Needed: the load-bearing side plate of a wheeled carriage, three to a desktop router and 6,000 a year. On two carriages it carries the gantry's uprights, on the third the tool slide.

With the plate's middle as datum, x along the rail and y across:
- Six wheel sleeves, 10 mm across, stand on the rail side at x 0 and ±50, y ±51.05. Each has a 6.9 mm spigot, 1 mm long, round its bore. The three in one row are eccentrics: their bodies lie 0.5 mm off the bore, and are turned about it to press the wheels into the rail's slots.
- An M5 screw comes through each sleeve from the far side of the rail and must be held here. Its tip reaches 48 + 6 mm beyond the far plate's inner face.
- Uprights and slide bring M5 screws from outside on a 41 mm grid, at x 0, ±41 and y 0, ±41.
- Each wheel may load its sleeve with up to 150 N.
- The uprights and slide lie flat on the outside, with 5.5 mm holes wherever they cover an axle screw's tip.

Everything meets on this plate, so it is threaded throughout: six M5 holes for the axles and nine on the 41 mm grid. No nuts are needed where uprights and slide have to lie flat.

The axle screws alone would place the wheels loosely. Each sleeve's spigot therefore stands in a 7 mm seat, 1.2 mm deep, with 0.1 mm of play. The spigot is 1 mm long, so the sleeve's shoulder seats before the spigot touches bottom.

The screws reach exactly to the outer face of a 6 mm plate. Under the seats 4.8 mm of thread remains, nearly one screw diameter.

At 120 × 126 mm the plate has 10 mm beyond the end axles and 12 mm above and below. The blank is laser-cut from 6061-T6 and anodised. All holes and seats are milled in one set-up from the rail's side, so the seats are concentric with their threads.

The model, in CadQuery:

```python
"""Outer plate."""

import cadquery as cq

SLOT_MOUTH = 8.8
RAIL_H = 80
PLATE_L = 120
PLATE_H = 126
PLATE_T = 6
PLATE_R = 8
PLATE_GRID = 41
WHEEL_D = 25
WHEEL_CROWN = 6
PRELOAD = 0.05  # by which the eccentrics press each wheel into its slot
AXLE_PITCH, AXLE_V = 50, RAIL_H / 2 + (WHEEL_D + WHEEL_CROWN - SLOT_MOUTH) / 2 - PRELOAD
AXLES = [(w * AXLE_PITCH, v * AXLE_V) for v in (-1, 1) for w in (-1, 0, 1)]
SPIGOT_SEAT_D = 7
SPIGOT_SEAT = 1.2
GRID = [(w * PLATE_GRID, v * PLATE_GRID) for w in (-1, 0, 1) for v in (-1, 0, 1)]


def carriage_blank():
    """x runs along the rail; the face away from the rail is z = 0."""
    return (
        cq.Workplane("XY")
        .rect(PLATE_L, PLATE_H)
        .extrude(-PLATE_T)
        .edges("|Z")
        .fillet(PLATE_R)
    )


seats = (
    cq.Workplane("XY", origin=(0, 0, -PLATE_T))
    .pushPoints(AXLES)
    .circle(SPIGOT_SEAT_D / 2)
    .extrude(SPIGOT_SEAT)
)

plate = (
    carriage_blank()
    .faces(">Z")
    .workplane(origin=(0, 0, 0))
    .pushPoints(AXLES + GRID)
    .hole(5)
    .cut(seats)
)

result = plate
```
